The arm of a tracked robot hinges on a low tower at the hull's tail. This part closes the tower and carries the hinge. Measure from the middle plane and the tower's rear face.
- It rests on two upright walls, 10 mm thick, with outer faces 135 mm either side of the middle, and on a 5 mm rear wall. All are 5052 aluminium, with their tops level. So is a 10 mm backing plate against the rear wall's inside, 74 to 125 mm left of the middle.
- A cover's seal passes the tower's front, 46 mm from the rear face.
- Two hinge lugs of the same alloy stand on it, 10 mm thick and 40 mm long, centred 104.5 mm either side of the middle and 25 mm from the rear face.
- At the shoulder drive's rated force, each lug pulls up with 2.25 kN.
- An M6 eye bolt with 9 mm of thread screws in on the middle plane, 9 mm from the rear face.
- Outdoor use; 25 a year.

The lugs pull upward 25.5 mm inboard of the side walls' centres, so this is a short beam in bending. I make it a flat plate, 270 × 46 mm, in the walls' own alloy so that it welds to them and to the lugs.

At 10 mm thick, 2.25 kN × 25.5 mm is 57 N m. That gives 75 MPa beside the lugs and 86 MPa through the eye bolt's hole, even if the rear wall helps nothing. At 8 mm the first figure would be 117 MPa, too much for 5052 softened by welding.

The same 10 mm takes the eye bolt's whole thread, so no nut is needed inside the tower. The outline is laser-cut, and the M6 hole is tapped after welding.

The part in build123d (millimetres):

```python
"""Tower top. x = 0 is the middle plane, +y points forward with the tower's rear face at y = -450, and the underside lies on z = 0."""

from build123d import *

REAR_Y = -450
TOWER_X = 135
TOWER_Y = -404
TOWER_T = 10
EYE_BOLT_Y = -441


def outline(corners):
    """A closed outline through corners (x, y) or (x, y, radius)."""
    with BuildSketch(mode=Mode.PRIVATE) as sketch:
        with BuildLine():
            Polyline([c[:2] for c in corners], close=True)
        make_face()
        for x, y, radius in [c for c in corners if len(c) > 2 and c[2]]:
            fillet(sketch.vertices().sort_by_distance((x, y, 0))[0], radius)
    return sketch.sketch


def span(x0, x1, y0, y1, radius=0):
    """A rectangle given by its edges."""
    return outline([(x0, y0, radius), (x1, y0, radius), (x1, y1, radius), (x0, y1, radius)])


def holes(d, points):
    with BuildSketch(mode=Mode.PRIVATE) as sketch:
        with Locations(*points):
            Circle(d / 2)
    return sketch.sketch


with BuildPart() as top:
    with BuildSketch():
        add(span(-TOWER_X, TOWER_X, REAR_Y, TOWER_Y))
        add(holes(6, [(0, EYE_BOLT_Y)]), mode=Mode.SUBTRACT)
    extrude(amount=TOWER_T)

result = top.part
```
